A robot mower drives on two pairs of rear wheels. The two rims of a pair are alike and sit back to back on one hub. Datum: the plane between them, and the axle's axis.
- Hub: flange 98 mm across, pilot 43.7 mm across standing 10 mm proud, five M8 threads 12 mm deep on a 76 mm circle. The same five bolts hold both rims.
- Tyre: bonded on, 100 mm wide, starting 5 mm from the datum plane. Its bore widens from 368.6 mm there to 372 mm.
- A wheel cover's lip, 360 mm across, enters the open side.
- Load on a pair: 950 N, which is half of 97 kg doubled for bumps, and 80 N m of torque.
- Mud, water, fertiliser and sun.
- 1600 a year.

At 1600 a year a mould pays, and glass-filled nylon, PA6-GF30, is stiff and does not rust. The rim is one deep cup: a web near the pair's middle plane and a barrel out to 102 mm, all with 4 mm walls.

The barrel opens from 368.6 to 372 mm across. That 1° is the draft, and it is also the cone the tyre is bonded on. The halves part at the mouth, and the sprue sits on the hub face.

Ten radial ribs tie web and barrel together. They are about 2.7 mm thick at the foot, two thirds of the wall, to limit sink marks. Their lower edge stays inside the web, by way of a point 66 mm from the axis and 7 mm from the datum plane. A straight edge would run out through the web: from about 62 to 88 mm from the axis, each rib would stand up to 0.75 mm proud of the web's back. It would touch nothing, as the two webs of a pair are 10 mm apart, but the mould would need ten grooves for no use.

The torque puts 80 / 0.038 / 5 = 421 N on each bolt. Nylon creeps under a clamped bolt head, so the five holes are 12 mm across and take metal sleeves. The bore is 44 mm, which centres the rim on the pilot.

The model, in FreeCAD:

```python
"""Wheel rim."""

import math
import FreeCAD as App
import Part
from FreeCAD import Vector

UP = Vector(0, 0, 1)
PLAY = 0.1
HUB_PILOT, WHEEL_BOLTS, WHEEL_CIRCLE, LIMITER_D = 44, 5, 38, 12
TREAD_FROM = 5
RIM_R, RIM_WALL, RIM_MOUTH, RIM_RIBS = (184.3, 186), 4, 102, 10


def polar(r, count, turn=0):
    return [(r * math.cos(a), r * math.sin(a)) for a in (math.radians(turn + 360 * k / count) for k in range(count))]


def outline(points):
    """A face in the XZ plane through (x, z) or (x, z, corner radius)."""
    spots, corners, edges = [Vector(p[0], 0, p[1]) for p in points], [], []
    for k, p in enumerate(points):
        spot = spots[k]
        if len(p) < 3:
            corners.append([spot])
            continue
        a = (spots[k - 1] - spot).normalize()
        b = (spots[(k + 1) % len(spots)] - spot).normalize()
        r, half = p[2], a.getAngle(b) / 2
        middle = spot + (a + b).normalize() * (r / math.sin(half) - r)
        corners.append([spot + a * (r / math.tan(half)), middle, spot + b * (r / math.tan(half))])
    for k, corner in enumerate(corners):
        edges.append(Part.LineSegment(corners[k - 1][-1], corner[0]).toShape())
        if len(corner) == 3:
            edges.append(Part.Arc(*corner).toShape())
    return Part.Face(Part.Wire(edges))


def spun(points):
    """A body of revolution through (r, z) or (r, z, corner radius)."""
    return outline(points).revolve(Vector(0, 0, 0), UP, 360)


w, web = RIM_WALL, TREAD_FROM + RIM_WALL
section = [(HUB_PILOT / 2, 0), (54, 0), (64, TREAD_FROM), (RIM_R[0], TREAD_FROM, 3), (RIM_R[1], RIM_MOUTH), (RIM_R[1] - w, RIM_MOUTH), (RIM_R[0] - w, web, 1), (63, web), (53, w), (HUB_PILOT / 2 + PLAY, w)]
side = outline([(56, w), (66, web - 2), (RIM_R[0] - 2, web - 1), (RIM_R[0] - 2, 62), (64, 26)])  # the second corner keeps the lower edge inside the web
side = side.translated(Vector(0, -5, 0)).extrude(Vector(0, 10, 0))
taper = [(1.45, 0), (0.85, 64), (-0.85, 64), (-1.45, 0), (1.45, 0)]
rib = side.common(Part.Face(Part.makePolygon([Vector(0, y, z) for y, z in taper])).extrude(Vector(200, 0, 0)))

ribs = [rib.rotated(Vector(0, 0, 0), UP, (180 + 360 * k) / RIM_RIBS) for k in range(RIM_RIBS)]
holes = [Part.makeCylinder(LIMITER_D / 2, w, Vector(x, y, 0)) for x, y in polar(WHEEL_CIRCLE, WHEEL_BOLTS)]
rim = spun(section).multiFuse(ribs).removeSplitter()
rim = rim.cut(holes)

result = rim
Part.show(result)
```
